In a bag gripper each jaw is a bar of fingers hung from a 25 mm steel shaft by an arm at either end; this is the arm at the end that isn't driven. With the shaft's axis as datum and the jaw shut, the bar's middle lies 65 mm outward and 100 down; the bar is 30 mm wide and 60 high, and its end face, with an M12 thread in the middle, bears on the arm. The arm's share of a bag in a hard stop is 440 N, acting 120 mm inward of the bar's middle, and it must turn the jaw through 45° without slipping on the shaft, while an air cylinder passes 27 mm above the shaft's axis. Two go into each gripper, 240 a year.

The arm moves with every bag, so I make it light: 20 mm 6061 plate, laser-cut, then bored and reamed.

The bag tries to turn the bar in its joint with 440 N × 0.12 m = 53 Nm. One M12 screw would hold that only by friction, so two 10 mm dowels, 42 mm apart, take it as 1.3 kN each, about 6 MPa on the aluminium. They fit tight because their holes are reamed through arm and bar together; the pair then stays a set.

The bar's lobe has a radius of 34 mm, which leaves 8 mm outside each dowel. Round the shaft it is only 24, so that the cylinder clears it by 3 mm, with 11.5 mm of wall left.

An 8 mm cross hole through hub and shaft takes a pin. It carries the turning moment, 440 N × 55 mm = 24 Nm, without relying on a clamp.

The part in build123d (millimetres):

```python
"""Tail arm, at the end of the shaft that isn't driven. The other jaw's air cylinder passes over it."""

import math
from build123d import *

X, Y, Z = Vector(1, 0, 0), Vector(0, 1, 0), Vector(0, 0, 1)
HIGH = (Align.CENTER, Align.CENTER, Align.MAX)


def grid(xs, ys):
    return [(x, y) for x in xs for y in ys]


def pair(half, middle=0):
    return middle - half, middle + half


CLEAR = {3: 3.4, 4: 4.5, 5: 5.5, 6: 6.6, 8: 9, 10: 11, 12: 13.5, 16: 17.5, 20: 22}  # ISO 273
DOWEL = 10
SHAFT_D = 25
ARM_T = 20
ARM_HUB = 30
CROSS_PIN = 8
TAIL_HUB = 24
COMB_AT = (65, -100)
COMB_LOBE = 34
COMB_DOWELS = grid([0], pair(21))


def frame(at, z=Z, x=None):
    """A place whose z axis points along z."""
    z = Vector(z)
    return Plane(origin=at, x_dir=x if x is not None else (Y if abs(z.normalized().X) > 0.9 else X - z * z.X / z.dot(z)), z_dir=z).location


def holes(points, d, depth, face=0):
    """Holes that go down from a face: a height, or a place whose z points out of the metal."""
    face = Pos(0, 0, face) if isinstance(face, (int, float)) else face
    with Locations(*[face * Pos(*p) for p in points]):
        Cylinder(d / 2, depth, align=HIGH, mode=Mode.SUBTRACT)


def outline(*nodes):
    """A face within straight lines and arcs, anticlockwise: (x, y) is a corner, (x, y, r) a lobe about that point, with r < 0 a hollow."""
    nodes = [(Vector(n[0], n[1]), n[2] if len(n) > 2 else 0) for n in nodes]
    runs = []
    for (p, r), (q, s) in zip(nodes, nodes[1:] + nodes[:1]):
        out = (q - p).normalized().rotate(Axis.Z, -math.degrees(math.acos((r - s) / (q - p).length)))
        runs.append((p + out * r, q + out * s))
    with BuildSketch() as face:
        with BuildLine():
            for (start, end), (following, _) in zip(runs, runs[1:] + runs[:1]):
                Line(start, end)
                if (following - end).length > 1e-6:
                    TangentArc(end, following, tangent=end - start)
        make_face()
    return face.sketch


def make_arm(hub, *horn):
    """Drawn shut: x points away from the bag."""
    with BuildPart() as arm:
        extrude(outline((0, 0, hub), (*COMB_AT, COMB_LOBE), *horn), amount=ARM_T)
        holes([(0, 0)], SHAFT_D, ARM_T, ARM_T)
        holes([COMB_AT], CLEAR[12], ARM_T, ARM_T)
        holes(COMB_DOWELS, DOWEL, ARM_T, Pos(*COMB_AT, ARM_T))
        holes([(0, 0)], CROSS_PIN, 4 * ARM_HUB, frame((2 * ARM_HUB, 0, ARM_T / 2), X))
    return arm.part


result = make_arm(TAIL_HUB)
```
